Design the last shaft of a slow gear train. It turns at 0.9 rpm and drives a rack. Heights are in mm from the base plate's upper face, along the shaft's axis.

- Rack: module 1, 20°, from 1.7 to 9.7 high; its pitch line is 7.3 from the axis. One turn must move it 44 mm.
- Rack force: 450 N, and 750 N at stall.
- Lower bush: bore 6, from -3.0 to 1.0, with a thrust face on top.
- Upper bush: bore 4, from 29.65 to 32.65.
- A sintered wheel, 6.4 wide, sits from 13.3 to 19.7 and must turn with the shaft: 5.3 N m at stall.
- A plate with an 18 mm hole surrounds the shaft from 10 to 12. The shaft is lowered through it.
- A neighbouring gear comes within 7.1 of the axis between 20.1 and 24.1.
- Greased for life; 20,000 a year.

44 mm per turn at module 1 means 14 teeth. The pitch line at 7.3 mm asks for a profile shift of 0.3, which also keeps so small a pinion free of undercut. The tips measure 16.6 mm and pass the 18 mm hole.

I turn the shaft from 16MnCr5 bar, hob it, case-harden it, and grind the journals to 5.96 and 3.96 mm.

The wheel needs no key. The pinion's teeth simply run on upwards, turned down and, after hardening, ground to 15.04 mm, and serve as a spline that presses into the wheel. One hobbing pass makes both. This spline has to end at 19.7: its radius of 7.5 mm would hit the neighbouring gear just above. From there a neck of 8 mm leads up to the small journal.

The teeth start at 1.1, just over the bush's thrust face, and so cover the rack's full height.

The model, in FreeCAD:

```python
"""Output pinion shaft. The rack's pinion; its teeth run on, turned down, as a spline for the output wheel.

z = 0 lies 3.3 mm below the base plate's upper face.
"""

import math
import FreeCAD as App
import Part
from FreeCAD import Vector


def polar(centre, radius, angle):
    return Vector(centre[0] + radius * math.cos(math.radians(angle)), centre[1] + radius * math.sin(math.radians(angle)), 0)


def slope(angle):
    return math.tan(math.radians(angle))


RACK_MODULE = 1
PLATE_T = 2
PRESS_FIT = 0.04
BASE_Z = 1.3
TOP_Z = 33.7
BASE_TOP = BASE_Z + PLATE_T
TOP_TOP = TOP_Z + PLATE_T
RACK_PINION, RACK_SHIFT = 14, 0.3
BACKLASH = 0.05  # off each gear's teeth
LOWER_BUSH = (6, 8, 4, 12, 1)
UPPER_BUSH = (4, 5.5, 3, 9.5, 0.75)
JOURNAL_PLAY = 0.04
PINION_Z, WHEEL_Z, WHEEL_W, SPLINE_D, NECK_D = BASE_TOP + LOWER_BUSH[4] + 0.1, 16.6, 6.4, 15, 8
CENTRE_HOLE = 1.6


def outline(points):
    """A polygon in the XZ plane; a third number rounds that corner."""
    corners = [Vector(p[0], 0, p[1]) for p in points]
    nodes = []
    for i, (x, z, *radius) in enumerate(points):
        corner = corners[i]
        if radius:
            r = radius[0]
            back = (corners[i - 1] - corner).normalize()
            ahead = (corners[(i + 1) % len(corners)] - corner).normalize()
            half = back.getAngle(ahead) / 2
            middle = (back + ahead).normalize()
            nodes.append((corner + back * (r / math.tan(half)),
                          corner + middle * (r / math.sin(half) - r),
                          corner + ahead * (r / math.tan(half))))
        else:
            nodes.append((corner,))
    edges = []
    for node, following in zip(nodes, nodes[1:] + nodes[:1]):
        if len(node) == 3:
            edges.append(Part.Arc(*node).toShape())
        edges.append(Part.LineSegment(node[-1], following[0]).toShape())
    return Part.Face(Part.Wire(edges))


def turned(profile):
    """Revolves a half section (radius, z) about z."""
    return Part.makeSolid(outline(profile).revolve(Vector(0, 0, 0), Vector(0, 0, 1), 360))


def involute(module, teeth, shift=0, thin=BACKLASH, share=1):
    """A 20 degree spur gear with a tooth on +x; share narrows each tooth about its middle."""
    pitch = module * teeth / 2
    base, tip, root = pitch * math.cos(math.radians(20)), pitch + module * (1 + shift), pitch - module * (1.25 - shift)
    start = base if base > root + 0.1 else root

    def half(r):
        pressure = math.acos(min(base / r, 1))
        return share * math.degrees((module * (math.pi / 2 + 2 * shift * slope(20)) - thin) / (2 * pitch) + slope(20) - math.radians(20) - math.tan(pressure) + pressure)

    edges = []
    for k in range(teeth):
        at = lambda r, angle: polar((0, 0), r, k * 360 / teeth + angle)
        flanks = []
        for side in (-1, 1):
            flank = []
            if start > root:
                flank.append(Part.LineSegment(at(root, side * half(start)), at(start, side * half(start))).toShape())
            flank.append(Part.Arc(*[at(r, side * half(r)) for r in (start, 0.55 * start + 0.45 * tip, tip)]).toShape())
            flanks.append(flank)
        edges += flanks[0]
        edges.append(Part.Arc(at(tip, -half(tip)), at(tip, 0), at(tip, half(tip))).toShape())
        edges += flanks[1][::-1]
        edges.append(Part.Arc(at(root, half(start)), at(root, 180 / teeth), at(root, 360 / teeth - half(start))).toShape())
    return Part.Face(Part.Wire(edges))


def output_profile(stock=0):
    """Half section of the output shaft before its teeth are cut; stock is left on the journals and the spline for grinding."""
    lower, upper = (LOWER_BUSH[0] - JOURNAL_PLAY) / 2 + stock, (UPPER_BUSH[0] - JOURNAL_PLAY) / 2 + stock
    tip, spline, neck = RACK_MODULE * (RACK_PINION / 2 + 1 + RACK_SHIFT), (SPLINE_D + PRESS_FIT) / 2 + stock, NECK_D / 2
    blank = tip + 1  # clear of the tooth tips, which the gear's outline forms
    z0, z1, z2, z3 = 1, WHEEL_Z + WHEEL_W, TOP_Z - UPPER_BUSH[4] - 0.2, TOP_TOP - 0.1
    return [(0, z0), (lower - 0.4, z0), (lower, z0 + 0.4), (lower, PINION_Z), (blank, PINION_Z), (blank, WHEEL_Z), (spline, WHEEL_Z), (spline, z1 - 0.4), (spline - 0.4, z1),
            (neck, z1, 0.8), (neck, z2), (upper, z2), (upper, z3 - 0.4), (upper - 0.4, z3), (0, z3)]


shaft = turned(output_profile())
shaft = shaft.common(involute(RACK_MODULE, RACK_PINION, RACK_SHIFT).extrude(Vector(0, 0, TOP_TOP)))
top = output_profile()[-1][1]
depth = CENTRE_HOLE / 2 / slope(30)
shaft = shaft.cut(Part.makeCone(0, CENTRE_HOLE / 2, depth, Vector(0, 0, top - depth)))

result = shaft.removeSplitter()
Part.show(result)
```
